A toy-size motor lies flat in a gearbox, and its drive must turn upright and slow down fourfold. The same piece then drives the next gear, again at 4:1.

Origin: where the motor's axis (x) crosses your vertical axis.

- Motor pinion: acetal, 10 teeth, module 0.5, profile shift +0.3, from x = 8.4 to 13.4. The motor's end play moves it along x.
- Next wheel: acetal, 40 teeth, module 0.6, shift -0.35, axis 15 away, heights -1.1 to 1.5.
- Fixed steel pin, 2 across. Bosses limit you to heights -1.6 and 5.15.
- Case wall: 12.2 from your axis at the nearest.
- A pad at x = 10 has its underside at 4.875, to stop you tilting.

The motor gives 1 mN·m, 2 at stall, and runs at up to 9,100 rpm. It has to be quiet enough for a living room. 200,000 a year.

A crown gear meshes with a plain spur pinion, so the motor's end play only slides one along the other and the mesh stays right. A bevel pair would need the motor shimmed.

It has 40 teeth pointing down, from radius 9.9 to 11.3. I keep them that short because their pressure angle climbs outward, from 18° to 34° over that length, and a longer tooth would soon run to a point. The pinion overhangs them at both ends. The disc behind is 1.4 thick and 22.9 across; its top lies 0.2 under the pad, so the one-sided tooth force can't tip it out of mesh.

In one piece with it, a 10-tooth pinion of module 0.6 runs down to -1.5, past the next wheel's full width. At stall it carries at most 2 × 4 / 3 = 2.7 N.

PA6 runs quietly against the acetal on both sides, and one moulding keeps both sets of teeth true to each other. The bore is 2.2 on the 2 mm pin, and a 4.4 hub carries it up to 5.0.

CAD program (CadQuery, mm):

```python
"""Crown gear. Its origin is where the motor's axis crosses its own."""

from math import acos, cos, degrees, pi, radians, sin, tan
import cadquery as cq

LEAD_IN = 0.3
PLAY = 0.2
SHAFT_D = 2
RUN_D = SHAFT_D + PLAY
MOTOR_PINION, CROWN_TEETH = (10, 0.5, 0.3), 40
CROWN_PINION = (10, 0.6, 0.35)
PRESSURE_ANGLE, BACKLASH, TIP_LAND, CROWN_FACE = radians(20), 0.1, 0.22, (0.99, 1.13)
HUB_D = 4.4
CROWN_DISC = 1.4
CROWN_GEAR_Z = 42.3
HUB_TOP = 48.8
MOTOR_Z = 43.8


def polar(radius, angle):
    return radius * cos(radians(angle)), radius * sin(radians(angle))


def post(d, start, end):
    """A round post, d across, between two heights."""
    return cq.Workplane("XY", origin=(0, 0, start)).circle(d / 2).extrude(end - start)


def ring(tooth, teeth):
    """Copies of a tooth all around the axis."""
    return cq.Workplane("XY").polarArray(0, 0, 360, teeth).eachpoint(lambda loc: tooth.moved(loc))


def half_tooth(gear, radius):
    """Half the angle that an involute tooth takes at that radius."""
    teeth, module, shift = gear
    angle = acos(min(teeth * module / 2 * cos(PRESSURE_ANGLE) / radius, 1))
    return (pi / 2 + 2 * shift * tan(PRESSURE_ANGLE) - BACKLASH / 2 / module) / teeth + tan(PRESSURE_ANGLE) - PRESSURE_ANGLE - tan(angle) + angle


def root_radius(gear):
    teeth, module, shift = gear
    return module * (teeth / 2 + shift - 1.25)


def spur(gear, start, end):
    """An involute spur gear between two heights."""
    teeth, module, shift = gear
    root, tip = root_radius(gear), module * (teeth / 2 + shift + 1)
    while 2 * tip * half_tooth(gear, tip) < TIP_LAND:
        tip -= 0.02
    flank = max(root, teeth * module / 2 * cos(PRESSURE_ANGLE))
    middle = (2 * flank + tip) / 3 + 0.1

    def point(radius, side):
        return polar(radius, side * degrees(half_tooth(gear, radius)))

    tooth = (
        cq.Workplane("XY", origin=(0, 0, start))
        .moveTo(*point(root - 0.3, -1))
        .lineTo(*point(flank, -1))
        .threePointArc(point(middle, -1), point(tip, -1))
        .threePointArc((tip, 0), point(tip, 1))
        .threePointArc(point(middle, 1), point(flank, 1))
        .lineTo(*point(root - 0.3, 1))
        .close()
        .extrude(end - start)
    )
    return post(2 * root, start, end).union(ring(tooth.val(), teeth))


def crown_back(pinion):
    """From the pinion's axis to the roots of the crown's teeth."""
    teeth, module, shift = pinion
    return module * (teeth / 2 + shift + 1.25)


def crown(pinion, teeth):
    """A crown wheel whose pinion has its axis in z = 0; the teeth point down, and their pressure angle rises outward."""
    pitch_radius, root = teeth * pinion[1] / 2, crown_back(pinion)
    tip = root - 2.25 * pinion[1]
    sections = []
    for radius in (share * pitch_radius for share in CROWN_FACE):
        rolling = radius * pinion[0] / teeth
        slope = tan(acos(pitch_radius * cos(PRESSURE_ANGLE) / radius))
        half = pi * radius / teeth - rolling * half_tooth(pinion, rolling) - BACKLASH / 2
        points = [
            cq.Vector(radius, side * (half + (z - rolling) * slope), z)
            for side, z in ((-1, tip), (1, tip), (1, root), (-1, root))
        ]
        sections.append(cq.Wire.makePolygon(points, close=True))
    tooth = cq.Solid.makeLoft(sections, True)
    disc = post(2 * CROWN_FACE[1] * pitch_radius + 0.3, root, root + CROWN_DISC)
    return disc.union(ring(tooth, teeth))


def through_bore(d, start, end):
    """A through hole with a lead-in at both mouths."""
    return (
        cq.Workplane("XZ")
        .polyline(
            [
                (0, start),
                (d / 2 + LEAD_IN, start),
                (d / 2, start + LEAD_IN),
                (d / 2, end - LEAD_IN),
                (d / 2 + LEAD_IN, end),
                (0, end),
            ]
        )
        .close()
        .revolve(360, (0, 0, 0), (0, 1, 0))
    )


gear = (
    crown(MOTOR_PINION, CROWN_TEETH)
    .union(spur(CROWN_PINION, CROWN_GEAR_Z - MOTOR_Z, crown_back(MOTOR_PINION)))
    .union(post(HUB_D, crown_back(MOTOR_PINION), HUB_TOP - MOTOR_Z))
    .cut(through_bore(RUN_D, CROWN_GEAR_Z - MOTOR_Z, HUB_TOP - MOTOR_Z))
)

result = gear
```
